In the elbow joint of a robot arm the angle of the slow output must be read at the far end, behind motor and brake. This part carries it there, through the motor's hollow shaft, which has a 5.5 mm bore and turns at up to 800 rpm. Measured back from the output face, the output flange has an M3 thread from 1 to 7 mm, below a 10 mm recess that takes a nut, and behind the thread a plain 3.05 mm bore as far as 14.6 mm. The brake ends at 80.5 mm, and just behind it an encoder reads a ring magnet with a 3.05 mm bore, 2.5 mm thick, which turns in the encoder's pocket, 12 mm wide and 4 mm deep. The part bears nothing but its own weight and the magnet's 0.4 g, yet it must neither touch the shaft nor disturb the magnet's field. One a year.

Thread, plain bore and magnet all suit 3 mm, so I take ground 3 mm rod and leave its diameter alone. In the 5.5 mm bore it has 1.25 mm of air all round. The material is stainless 304, which is only weakly magnetic beside the encoder and doesn't rust where nobody looks.

The rod is 85 mm long. It passes the brake by 3 mm, enough for the 2.5 mm magnet and 1 mm short of the pocket's floor, and stands 1.5 mm proud of the output face. The M3 thread is 10 mm long; it fills the flange's 6 mm and leaves room for a thin nut that locks it. Screwed in and locked, the rod has no play to the output, and it comes out again for service.

It is held at one end only. Over the free 76 mm it sags about 0.004 mm under its own weight and the magnet's, so no second support is needed. Chamfered ends help it into the thread and the magnet.

The part in build123d (millimetres):

```python
"""Elbow sense rod. z = 0 is the magnet's end; z runs toward the threaded end, and the output face lies at z = 83.5."""

from dataclasses import dataclass
from build123d import *

BEARINGS = {"6002": (15, 32, 9), "6005": (25, 47, 12), "684": (4, 9, 4), "688": (8, 16, 5), "6800": (10, 19, 5), "6802": (15, 24, 5),
            "698": (8, 19, 6), "6801": (12, 21, 5), "6804": (20, 32, 7), "3804": (20, 32, 10), "6808": (40, 52, 7),
            "6812": (60, 78, 10), "32004": (20, 42, 15)}
E_CLIPS = {8: (7, 14, 0.9), 10: (9, 18.5, 1.1), 15: (12, 23, 1.3)}  # DIN 6799 by shaft: groove, outside, thickness


@dataclass(frozen=True)
class Actuator:
    """An arm joint: flat strain wave reducer, frameless motor, brake and encoder. Depths run back from the output face"""
    size: int
    ratio: int
    d: float
    length: float
    pcd: float
    bolt: float
    bolts: int
    output_d: float
    output_pcd: float
    output_bolt: float
    pilot: float
    spline: tuple  # diameter, width
    flange: float
    can_d: float
    stator: tuple  # outside, bore, length
    bearing: str
    brake: tuple  # diameter, length
    cap_d: float
    overall: float  # to the top of the cap
    plug: str  # on the stator's leads

    @property
    def shaft(self):
        return BEARINGS[self.bearing][0]

    @property
    def clip(self):
        return E_CLIPS[self.shaft]

    @property
    def can_hole(self):
        return self.can_d + 0.6

    @property
    def bolt_seat(self):
        return self.bolt + 2

    @property
    def mount(self):
        return self.length + self.flange

    @property
    def stator_at(self):
        return self.length + BEARINGS[self.bearing][2] + 0.5

    @property
    def shield_at(self):
        return self.stator_at + self.stator[2] + 1

    @property
    def lead_at(self):
        return self.shield_at - (END_TURNS + 1) / 2

    @property
    def can_end(self):
        return self.shield_at + SHIELD_T

    @property
    def encoder_at(self):
        return self.can_end + self.brake[1]


SHIELD_T = 6
END_TURNS = 3
SENSE_ROD_D = 3
SENSE_ENDS = (3, 1.5)
ELBOW = Actuator(20, 160, 70, 30, 63, 3, 6, 44, 34, 5, 20, (50, 7), 4, 55, (50, 30, 24), "6800", (39, 14), 45, 97, "Micro-Fit 2x4")


def outline(points):
    with BuildSketch() as sketch:
        with BuildLine():
            Polyline(*points, close=True)
        make_face()
    face = sketch.face()
    return face if face.normal_at().Z > 0 else -face


def half_section(start, outside, inside=0, edge=0.5):
    """Half the section of a turned piece from z = start up: steps are (diameter, up to z); inside may be one bore. Edges are chamfered."""
    def side(steps):
        levels = [start] + [z for _, z in steps]
        return [(d / 2, z) for k, (d, _) in enumerate(steps) for z in levels[k:k + 2]]

    inside = inside if isinstance(inside, list) else [(inside, outside[-1][1])]
    corners, points = [Vector(p) for p in side(outside) + side(inside)[::-1]], []
    for before, here, after in zip(corners[-1:] + corners, corners, corners[1:] + corners[:1]):
        come, go = here - before, after - here
        size = min(edge, round(0.3 * min(come.length, go.length), 1))
        convex = come.cross(go).Z > 0 and here.X > 0 and size > 0
        points += [here - come.normalized() * size, here + go.normalized() * size] if convex else [here]
    return Plane.XZ * outline(points)


def make_sleeve(bore, outside, length, edge=0):
    with BuildPart() as part:
        revolve(half_section(0, [(outside, length)], bore, edge), Axis.Z)
    return part.part


def sense_rod_length(unit):
    return unit.encoder_at + sum(SENSE_ENDS)


unit = ELBOW

result = make_sleeve(0, SENSE_ROD_D, sense_rod_length(unit), 0.5)
```
